Sheets of this kind make up a motor's rotor core, two packs of 30 mm on one shaft, each carrying ten magnets of 33° arc on its 60 mm outside. About the shaft axis, the shaft measures 34.08 over its knurled seat, with a keyway 3.06 wide that is cut to 1.5 below radius 17, and the two rows of magnets must stand 3° apart to cancel cogging. The packs pass on 21.5 N m at up to 3000 rpm and conduct the magnets' flux; with 120 sheets in a motor, 2,400,000 are needed a year.

The core carries flux and is needed by the million, so it is stamped from 0.5 mm M400-50A, sixty sheets to a pack.

The 34 mm bore presses on the shaft. An inner key 3 mm wide and 1.3 mm high sets the angle and secures the torque. Without any help from the press fit, it carries 21.5 / 0.0164 / 120 = 11 N a sheet, about 23 MPa on the 0.93 mm of flank between its rounded corners and the bore.

The key stands 1.5° off the middle of a pole. When the second pack goes on turned over, its poles stand 1.5° to the other side, which gives the 3° with a single die.

Ten ribs, 1.2 mm wide and 0.8 mm high, space the magnets on the rim. The gap between two arcs is about 1.6 mm, so each side keeps 0.2 mm for glue and tolerance.

The part in CadQuery (millimetres):

```python
"""Rotor lamination."""

import cadquery as cq

LAMINATION_T = 0.5
CORE_BORE = 34
POLES, SKEW = 10, 3
CORE_D, CORE_RIB = 60, (0.8, 1.2)
CORE_KEY_W = 3
CORE_KEY_H = 1.3

# ribs that space the magnets
ribs = (
    cq.Workplane("XY")
    .polarArray(CORE_D / 2, 180 / POLES - SKEW / 2, 360, POLES)
    .rect(2 * CORE_RIB[0], CORE_RIB[1])
    .extrude(LAMINATION_T)
    .edges("|Z")
    .fillet(0.3)
)

key = (
    cq.Workplane("XY")
    .center(CORE_BORE / 2, 0)
    .rect(2 * CORE_KEY_H, CORE_KEY_W)
    .extrude(LAMINATION_T)
    .edges("|Z")
    .fillet(0.3)
)

lamination = (
    cq.Workplane("XY")
    .circle(CORE_D / 2)
    .circle(CORE_BORE / 2)
    .extrude(LAMINATION_T)
    .union(ribs)
    .union(key)
)

result = lamination
```
